In a 21.6 V flight battery, three cells side by side form one parallel group. This part joins their ends and passes the pack's whole current to a main lead.

Datum: the middle cell's axis, x along the row. The cells stand at x = -22.6, 0 and 22.6 mm. The lead, 6 mm² and 5.2 mm over its insulation, arrives at (11.3, 11.3), in the hollow between four cells. Soldering heat must never reach a cell. Elsewhere plastic pads begin 6.3 mm from the row's line; at the plus pole, the side away from the lead faces the cell holder's rim instead, which comes in to 5.97 mm between the cells. On the lead's side, the opposite pole's strip begins at y = 16.9. Its tab, 8 mm wide about x = -11.3, comes down to y = 9.1, and that pole's own lead arrives on it at (-11.3, 11.3).

Current is 23 A in hover and 90 A for ten seconds, shared evenly by the cells. The joint to each cell must suit a thin steel can. Quantity: 600 a year.

Copper, for its low resistance, and only 0.2 mm thick, so that it can be laser welded to the cells without burning through their cans. It is flat and cut by laser from strip.

The strip is 56.6 by 11.4 mm and covers all three cells, 0.6 mm clear of the pads. The rim at the plus pole sets its width: it comes in to 5.97 mm from the row's line, so a strip 12 mm wide would overlap it by 0.03 mm, and this one, with its edge at 5.7, clears it by 0.27 mm. Two cells feed the lead from one side: 60 A through 11.4 x 0.2 = 2.28 mm², or 26 A/mm² at the peak and 6.7 in hover.

A tab 8 mm wide stands out at x = 11.3 and reaches y = 13.5. The lead is soldered to it on the bench, before the link goes near a cell. The tab carries 90 A on 1.6 mm², 56 A/mm², but only over a few millimetres between the strip and the solder, and both draw its heat away. It ends 3.4 mm from the opposite pole's strip, and that pole's tab ends 3.4 mm from this strip.

The model, in build123d:

```python
"""End link. A terminal of the pack. Its lead is soldered to the tab on the bench, before the link is welded to the cells."""

from build123d import *

CELL_PITCH = 22.6
COLUMNS = 6
LINK_T = 0.2
LINK_W = 11.4  # clears the cell holder's rim, 5.97 mm from the row's line
TAB_W = 8
TAB_REACH = 13.5


def both(*points):
    """Each point on the right and on the left."""
    return [(side * x, y) for x, y in points for side in (1, -1)]


def rectangle(x, y):
    return [(x[0], y[0]), (x[1], y[0]), (x[1], y[1]), (x[0], y[1])]


def centred(size, about=0):
    return about - size / 2, about + size / 2


def prism(outline, z0, z1, radius=0, plane=Plane.XY, mode=Mode.ADD):
    with BuildSketch(plane.offset(z0)) as section:
        Polygon(*outline, align=None)
        if radius:
            fillet(section.vertices(), radius)
    extrude(section.sketch, z1 - z0, dir=plane.z_dir, mode=mode)


def block(x, y, z, radius=0, plane=Plane.XY, mode=Mode.ADD):
    prism(rectangle(x, y), *z, radius, plane, mode)


def pocket(x, y, z, radius=0, plane=Plane.XY):
    block(x, y, z, radius, plane, Mode.SUBTRACT)


def link_outline(columns, rows):
    return (columns - 1) * CELL_PITCH + LINK_W, (rows - 1) * CELL_PITCH + LINK_W


LINK_R, LINK_WINDOW = 2, CELL_PITCH - LINK_W
LINK_WINDOWS = both((CELL_PITCH / 2, 0))


def make_link(columns, rows):
    """Copper, laser welded to the cells; it carries the whole current of the pack."""
    with BuildPart() as link:
        block(*map(centred, link_outline(columns, rows)), (0, LINK_T), LINK_R)
        for x, y in LINK_WINDOWS if rows > 1 else []:
            pocket(centred(LINK_WINDOW, x), centred(LINK_WINDOW, y), (0, LINK_T), 0.3)
    return link.part


with BuildPart() as link:
    add(make_link(COLUMNS // 2, 1))
    block(centred(TAB_W, CELL_PITCH / 2), (0, TAB_REACH), (0, LINK_T), LINK_R)

result = link.part
```
